A glazed cabinet door has a crossed pair of bars in front of its pane. This part is the bar that runs through in one piece; two half-length bars meet it at the middle. Together they keep the door frame square, so the glass is never racked.

- Opening in the frame: 422.5 mm wide and 611 mm high. The frame is 12 mm deep.
- The glass begins 4.1 mm behind the frame's rear face and must not be touched.
- A 20 kg child may hang on the door's free edge. Allow for this bar alone carrying the 196 N of vertical shear, in tension or compression.
- The joints are welded and in plain view, so cuts should be simple.
- Volume: 1,200 a year, made in a small steel workshop.

I make the bar from S235 square tube, 12 × 12 × 0.8 mm, flush with the frame at front and back. The glass keeps its full 4.1 mm of clearance.

The opening's own diagonal leans 34.7 degrees from upright, and a bar on that line would run into the corners and need two cuts at each end. At 33 degrees it lands on the top and bottom rails only, 5.7 mm clear of the stiles. One plain saw cut at each end is then enough, and the two cuts are parallel. The centre-line length is 611/cos 33° = 728.5 mm.

Strength is ample. The shear puts 196/cos 33° = 234 N along the bar, about 7 MPa. As a pin-ended strut it would buckle at about 2,700 N, even without the help of the crossing bars. It is welded in the door jig and powder coated with the door.

The part in CadQuery (millimetres):

```python
"""Long brace."""

from math import cos, radians, tan
import cadquery as cq

HEIGHT = 838
TUBE, FLAT_W, FLAT_H = 20, 25, 12
SMALL_TUBE = (FLAT_H, FLAT_H, 0.8, 1.5)
DECK_T = 1
TOP_EDGE = 19
CLEARANCE = 107
FRAME_TOP = HEIGHT - TOP_EDGE
FLOOR_Z = CLEARANCE + TUBE
UPRIGHT_L = FRAME_TOP - TUBE - FLOOR_Z
GAP = 5
DOOR_H = UPRIGHT_L - DECK_T - 2 * GAP
BRACE_LEAN = 33  # from upright; the bars land on the rails, beside the window's corners
LONG_BRACE_L = (DOOR_H - 2 * FLAT_W) / cos(radians(BRACE_LEAN))
section = SMALL_TUBE
length = LONG_BRACE_L
start = -BRACE_LEAN
end = -BRACE_LEAN

w, h, wall, r = section
bore = (
    cq.Workplane("XY")
    .box(w - 2 * wall, h - 2 * wall, length + 4 * w)
    .edges("|Z")
    .fillet(r - wall)
)
tube = cq.Workplane("XY").box(w, h, length + 4 * w).edges("|Z").fillet(r).cut(bore)

# side view of the brace between its two mitred ends
mitre = (
    cq.Workplane("XZ", origin=(0, h, 0))
    .polyline(
        [
            (-w, -length / 2 - w * tan(radians(start))),
            (w, -length / 2 + w * tan(radians(start))),
            (w, length / 2 + w * tan(radians(end))),
            (-w, length / 2 - w * tan(radians(end))),
        ]
    )
    .close()
    .extrude(2 * h)
)

result = tube.intersect(mitre)
```
